- Keeps two hard-cased battery packs from rattling in a robot that drives over rubble.
- The packs lie one on the other, each 152 x 54 x 44 mm and 0.82 kg.
- One pad is glued to the rear door and presses on the ends of both packs, centred on the joint between them. The same pad, glued under the deck, presses on the top pack.
- Gap between pack and cover: 22 mm in both places.
- Keep clear, measured from the packs' middle: pull tabs from 12 mm outward on one side, leads from 12 mm outward on the other.
- The packs are changed often, by hand and without tools. They slide in and out lengthwise through the rear door, and the deck stays on.
- Four a year.

The pad has to take up the packs' tolerance and still push, so it must be soft and thicker than its gap. I make it 25 mm thick for the 22 mm gap, which squeezes it by 3 mm: on the door whenever that is closed, and under the deck whenever the top pack slides in.

Under the deck a square end would hang 3 mm into the top pack's way, so the pack would catch on it and could tear it or peel it off. So the pad's lower rear edge is cut to a slope, 6 mm high and 12 mm long, which starts 3 mm above the pack. This pad must be glued in with the slope down and to the rear. The door's pad is the same piece, with its slope at the top and toward the packs.

It is a block of foam, laser-cut from 25 mm sheet, so it needs no cutting die. The slope is then cut with a knife, which is little work for four a year. The width is 20 mm: 10 mm each side of the middle leaves 2 mm to the pull tabs and 2 mm to the leads. The length is 56 mm. Set upright on the door, it bears 28 mm on the lower pack and 22 mm on the top one, where the squeeze fades out over the last 6 mm. The top pack has the deck's pad as well, so one pad on the door is enough for both. The corners are rounded to 2 mm.

How firmly it holds in a hard landing depends on the grade of foam, and is to be tested.

CAD program (CadQuery, mm):

```python
"""Battery pad."""

import cadquery as cq

PACK_PAD = (56, 20, 25)
PAD_SLOPE = (12, 6)  # length and height of the lead-in for the top pack

pad = cq.Workplane("XY").box(*PACK_PAD, centered=(True, True, False)).edges("|Z").fillet(2)

# Under the deck +x is the rear, and z = 0 bears on the pack. The cutter reaches past the pad on all sides.
end, (length, height) = PACK_PAD[0] / 2, PAD_SLOPE
wedge = (
    cq.Workplane("XZ")
    .polyline([(end - 2 * length, -height), (end + length, -height), (end + length, 2 * height)])
    .close()
    .extrude(PACK_PAD[1], both=True)
)

result = pad.cut(wedge)
```
